An ion beam passes through two magnetic lenses on its way to the target. The lenses stand in air, so the beam needs a vacuum pipe through them.

- The pipe joins two aluminium housings, each with a 100 mm bore on the beam's axis. Their faces are 586.2 mm apart.
- The bore must not narrow anywhere.
- The lenses' steel poles come within 58.1 mm of the axis. They are built up round the pipe in quarters and must not touch it.
- A wall of sheet steel also surrounds the pipe, with a 116 mm hole.
- The pipe must not disturb the lenses' field.
- It is under high vacuum, with 101 kPa outside, and the joints must be permanent and leak-tight.
- Quantity: 12 a year.

Mild steel would draw the lenses' field away from the beam, so the pipe must be non-magnetic. 6061 is, and it welds directly to the two aluminium housings, which saves flanges and seals where the lenses leave no room for them.

The bore is 100 mm, the same as the housings', so there is no step for the beam to strike. That leaves 8.1 mm out to the poles. A 5 mm wall takes the outside to 110 mm and keeps 3.1 mm free, enough to bring the lens quarters in without touching, and 3 mm in the sheet steel wall.

Pressure asks for much less: 0.101 × 110/(2 × 5) = 1.1 MPa in the wall. Pressure from outside would buckle a thin pipe long before it crushed the metal, but even a long pipe of this section holds up to 2.2 × 69,000 × (5/110)³ = 14 MPa, 140 times the load. The 5 mm are there for sound welds and to keep the pipe round while it is handled.

It is cut from tube and faced in the lathe to 586.2 mm, because both ends must sit square on the housings for the welds.

The part in CadQuery (millimetres):

```python
"""Lens tube."""

import cadquery as cq

RING_WEB = 3.9
NIPPLE = 70
GATE_VALVE = {160: (70, 297, 565, 161), 250: (100, 469, 862, 269)}  # face to face, axis to bonnet, axis to the actuator's end, stroke
LOCK_DEPTH = 280
SLIT_FACE = 50
TRANSFER_Y = (LOCK_DEPTH + SLIT_FACE, 1100)
CHAMBER_Y = (TRANSFER_Y[1] + SLIT_FACE, TRANSFER_Y[1] + SLIT_FACE + 1120)
SHOWER_L = 180
BEAM_VALVE_Y = CHAMBER_Y[1] + SHOWER_L + NIPPLE + RING_WEB
CUP_BOX = 260
CUP_Y = BEAM_VALVE_Y + GATE_VALVE[160][0] + RING_WEB + NIPPLE + CUP_BOX / 2
LENS_TUBE = 110
LENS_BORE = 100
LENS_END = 3560
TRAP_HUB = (140, 46)


def make_ring(outside, bore, length):
    return cq.Workplane("XY").circle(outside / 2).circle(bore / 2).extrude(length)


def make_lens_tube():
    return make_ring(LENS_TUBE, LENS_BORE, LENS_END - TRAP_HUB[1] - CUP_Y - CUP_BOX / 2)


result = make_lens_tube()
```
